In a robot's gripper each finger link is a pair of 4 mm steel plates. At the palm end the pair swings on a fixed stainless pin, 5.96 mm across, and needs a bearing that also ties the two plates together.

Measured from the middle of the pair, the plates' inner faces lie at ±5.2 and their outer faces at ±9.2. Each has a reamed 9 mm hole in a round end 16 across. The slot they swing in reaches to ±9.4.

The link turns slowly through about 60°. If one finger alone takes the drive's whole peak force, the pin sees about 9.4 kN with the object at the middle of the pad; in normal gripping it is a third of that. The place is open to rain and grit, and nobody will oil it regularly. Each robot has six, so 120 a year.

One bush through both plates gives the longest bearing that the slot allows, 18.4 mm. At 9.4 kN it sees 9400 / (6 × 18.4) = 85 MPa. Phosphor bronze bears that in slow, short swings and runs on a stainless pin with little grease; plastic would creep.

It is turned from bar in one piece. The ends are 9.03 mm across, 0.03 over the holes, so each plate is pressed on and needs no weld or screw. Between them a 12 mm collar, 10.4 long, stops both plates at the right distance and keeps them parallel. It stays inside the plates' round ends.

The ends finish flush with the plates, which leaves 0.2 mm to the slot on each side. Small chamfers of 0.3 mm lead the ends into the holes.

CAD program (build123d, mm):

```python
"""Link bush."""

import math
from build123d import *

FINGER_T = 10
LINK_T = 4
LINK_GAP = FINGER_T + 0.4


def profile(points, plane=Plane.XY):
    """A face through corner points. A third number rounds that corner or, if negative, chamfers it."""
    spots, corners = [Vector(p[0], p[1]) for p in points], []
    for k, p in enumerate(points):
        here, size = spots[k], p[2] if len(p) > 2 else 0
        back, on = (spots[k - 1] - here).normalized(), (spots[(k + 1) % len(spots)] - here).normalized()
        half = math.radians(back.get_angle(on)) / 2
        leg = size / math.tan(half) if size > 0 else -size
        middle = here + (back + on).normalized() * (size / math.sin(half) - size) if size > 0 else None
        corners.append((here + back * leg, middle, here + on * leg))
    edges = []
    for (a, middle, b), following in zip(corners, corners[1:] + corners[:1]):
        if (a - b).length > 1e-6:
            edges.append(Edge.make_three_point_arc(a, middle, b) if middle else Edge.make_line(a, b))
        if (b - following[0]).length > 1e-6:
            edges.append(Edge.make_line(b, following[0]))
    return plane * Face(Wire(edges))


def turn(points, mode=Mode.ADD, plane=Plane.XZ):
    """Revolves (radius, height) points about the plane's upright axis."""
    revolve(profile(points, plane), Axis(plane.origin, plane.y_dir), mode=mode)


gap, end = LINK_GAP / 2, LINK_GAP / 2 + LINK_T
with BuildPart() as bush:
    turn([(3, -end), (4.515, -end, -0.3), (4.515, -gap), (6, -gap), (6, gap), (4.515, gap), (4.515, end, -0.3), (3, end)])

result = bush.part
```
